On each flank of a giant figure's steel pelvis, a ledge is to back the lower edge of a skirt shell. How the shell will be fixed is still open, so keep the surface plain.

Datum is the pelvis's lower outer corner. A 12 mm upright web is already planned there, square to the flank and at the front end of the ledge. Its lower edge starts at the corner and slopes down and outwards at 28° for 420 mm. The ledge hangs from that edge and runs 300 mm towards the back.

With the leg at its innermost, the thigh's flat side stands 403 mm out from the pelvis. Allow for 500 N anywhere on the ledge, and for rain. Two a year.

The ledge is a flat plate, 410 × 300 × 12 mm, laser-cut from S355 and welded along the web's sloping edge. It starts 10 mm out from the corner, clear of the pelvis's own welds.

Its outer end lies 420 cos 28° = 371 mm from the pelvis, which leaves 32 mm to the thigh at its innermost.

Only the web holds it, so a load at the rear edge bends it across its 300 mm. 500 N × 0.29 m on a section 410 mm long and 12 mm thick gives 15 MPa. That is low, and 12 mm matches the web, so both weld alike.

There are no holes, since the shell's brackets aren't settled and can be welded or drilled later. The slope sheds rain. Being a plain rectangle, the same plate serves left and right.

CAD program (CadQuery, mm):

```python
"""Wing: the ledge, drawn flat in the xz plane. x runs down the slope from the pelvis's corner, z from the front end at the web (-300) to the rear edge (0)."""

import cadquery as cq

WING_Y = (-300, 0)
WING_REACH = 420
WING_T = 12


result = (
    cq.Workplane("XZ")
    .moveTo(10, WING_Y[0])
    .lineTo(WING_REACH, WING_Y[0])
    .lineTo(WING_REACH, WING_Y[1])
    .lineTo(10, WING_Y[1])
    .close()
    .extrude(WING_T / 2, both=True)
)
```
